This piece joins a theodolite to its wooden base and is the post on which the whole instrument swivels. Heights are from the base's top, a flat beech face 75 mm across. The instrument's socket has a 14 mm bore, 26.5 mm deep, and an end face 21 mm across that must rest and turn at a height of 15 mm. At 28 mm a thumbscrew with a flat 3 mm tip comes in radially through the socket; when tight it must stop both turning and lifting, and its dents must not spoil the fit. The instrument weighs up to 50 N, and a careless push adds a tipping moment of 2 N m. It is used outdoors in dry weather. 40 are needed a year.

The post must be a smooth bearing and a place to clamp at once. I turn it from C360 brass bar, with spigot and shoulder in one chucking so that they are square to each other, and lacquer what shows.

The spigot is 13.96 mm across, 0.04 under the socket's bore, and 24 mm tall, which leaves 2.5 mm free at the top. The shoulder at 15 mm is 29 mm across, wider than the socket's face. A groove 5 mm wide and 0.8 mm deep, centred at 28 mm, takes the screw's tip. Dents stay below the bearing surface, and the groove's wall stops lifting. At the groove the core is 12.4 mm across, so 2 N m bends it with only 11 MPa.

Below, a hollow curve spreads into a 78 mm flange that covers the edge of the wood's flat. Three countersunk 3 mm wood screws at radius 31 mm hold it, through 4 mm of metal.

The part in CadQuery (millimetres):

```python
"""Flange."""

import cadquery as cq

PLAY = 0.04  # running and sliding fits, off the shaft
CLEAR = {1.6: 1.8, 2: 2.2, 3: 3.4, 4: 4.5}  # ISO 273
FLANGE_R, FLANGE_T, FLANGE_H = 39, 4, 15
WOOD_SCREWS = (31, 3, 93)  # radius, count, start angle
SPIGOT_D = 14
SPIGOT_H = 24
LOCK_Z = (13, 32.5)
GROOVE_W, GROOVE_DEEP = 5, 0.8  # the thumbscrew's tip runs in this groove

r, z, top = (SPIGOT_D - PLAY) / 2, FLANGE_H + LOCK_Z[0], FLANGE_H + SPIGOT_H
screw_r, screw_count, screw_angle = WOOD_SCREWS

result = (
    cq.Workplane("XZ")
    .moveTo(0, 0)
    .lineTo(FLANGE_R, 0)
    .lineTo(FLANGE_R, 1.3)
    .radiusArc((FLANGE_R - 2, 3.3), -2)
    .lineTo(36.5, 3.3)
    .lineTo(36.5, FLANGE_T)
    .lineTo(27, FLANGE_T)
    .lineTo(27, 5.5)
    .radiusArc((14.5, FLANGE_H), 14.5)
    .lineTo(r, FLANGE_H)
    .lineTo(r, z - GROOVE_W / 2)
    .lineTo(r - GROOVE_DEEP, z - GROOVE_W / 2)
    .lineTo(r - GROOVE_DEEP, z + GROOVE_W / 2)
    .lineTo(r, z + GROOVE_W / 2)
    .lineTo(r, top - 1)
    .lineTo(r - 1, top)
    .lineTo(0, top)
    .close()
    .revolve(360, (0, 0, 0), (0, 1, 0))
    .copyWorkplane(cq.Workplane("XY", origin=(0, 0, FLANGE_T)))
    .polarArray(screw_r, screw_angle, 360, screw_count)
    .cskHole(CLEAR[3], 2 * 3.05, 90)
)
```
